Behind a robot track's bed runs a sheet-steel trough for its moving cables. Ten arms carry it.

- Each arm joins the flat outer face of a steel side beam, on which the trough's underside lies 66 mm above the lower edge of a 96 mm high flat. Cover sheets lie against the same face, with their lower edge 2 mm above the trough's underside.
- The trough is 270 mm wide and starts 122 mm out from the beam. It rests on the arm and is held by two M5 screws from above, 137 and 377 mm from the beam. It comes in five lengths of 1,368 mm, each on two arms 500 mm apart, so its ends reach 434 mm beyond the last arms.
- Nothing may stick out behind the trough, where people walk.
- Load: the trough with its cables, and a fitter's foot on the back edge, 1 kN.
- The underside can't be reached with a spanner once the bed is down.
- Indoor workshop; 1,000 a year.

The foot on the back edge decides the section. At the trough's very end it bears down on the last arm with 1,000 × (434 + 500) / 500 = 1,868 N. Square tube 40 × 40 × 5, 392 mm long, then sees 1,868 × 392 / 6,130 = 119 MPa at the beam, with its rounded corners counted, which is about half the yield strength of S235.

The tube fits on the flat, but a plain fillet has no room on top: with a 4 mm throat it would climb 5.7 mm up the beam, and the covers start 2 mm above the tube. So the top edge of the beam end has a 4 mm bevel at 45°, right across, in which the weld is filled flush. The sides and the underside have room for plain fillets.

Tube of S235 needs only a saw cut, that bevel and two holes, which suits a thousand a year. The 5 mm wall also takes the M5 threads directly, about six turns each, so no nut has to be held from below.

The length ends flush with the trough's back edge, which leaves 15 mm beyond the outer screw. The free end has its edges broken by 0.3 mm, since a hand or shin can meet it. The other end, but for the bevel, is left as sawn for the weld.

CAD program (FreeCAD, mm):

```python
"""Tray arm, which carries the trough: y runs out from the beam's face, and z = 0 is the tube's axis, 20 below the trough's underside."""

import FreeCAD as App
import Part
from FreeCAD import Vector

BEAM = 120
BEAM_Y = 258
BEAM_OUT = BEAM_Y + BEAM / 2
EDGE_BREAK = 0.3  # on the free end
TRAY_Y = 575
TRAY_ARM = 40
TRAY_ARM_WALL = 5
TRAY_ARM_L = 392
TRAY_ARM_BEVEL = 4  # on the top edge of the beam end
TRAY_SCREWS = 240
TRAY_SCREW_D = 5


def rounded_bar(side, radius, start, end):
    """A square bar along y with rounded corners, centred on the y axis."""
    bar = Part.makeBox(side, end - start, side, Vector(-side / 2, start, -side / 2))
    corners = [e for e in bar.Edges if e.BoundBox.YLength > (end - start) / 2]
    return bar.makeFillet(radius, corners)


outside = rounded_bar(TRAY_ARM, 2 * TRAY_ARM_WALL, 0, TRAY_ARM_L)
inside = rounded_bar(TRAY_ARM - 2 * TRAY_ARM_WALL, TRAY_ARM_WALL, -1, TRAY_ARM_L + 1)
arm = outside.cut(inside)

# the free end is deburred at the saw
arm = arm.makeChamfer(EDGE_BREAK, [e for e in arm.Edges if e.CenterOfMass.y > TRAY_ARM_L - 0.001])

# the bevel, in which the top weld lies flush, clear of the covers
bevel = Part.Face(Part.makePolygon([
    Vector(-TRAY_ARM, -1, TRAY_ARM / 2 - TRAY_ARM_BEVEL - 1),
    Vector(-TRAY_ARM, TRAY_ARM_BEVEL + 1, TRAY_ARM / 2 + 1),
    Vector(-TRAY_ARM, -1, TRAY_ARM / 2 + 1),
    Vector(-TRAY_ARM, -1, TRAY_ARM / 2 - TRAY_ARM_BEVEL - 1),
])).extrude(Vector(2 * TRAY_ARM, 0, 0))
arm = arm.cut(bevel)

# tapped holes through the top wall
for y in (TRAY_Y - BEAM_OUT - TRAY_SCREWS / 2, TRAY_Y - BEAM_OUT + TRAY_SCREWS / 2):
    arm = arm.cut(Part.makeCylinder(TRAY_SCREW_D / 2, TRAY_ARM_WALL + 2, Vector(0, y, TRAY_ARM / 2 - TRAY_ARM_WALL - 1)))

result = arm
Part.show(result)
```
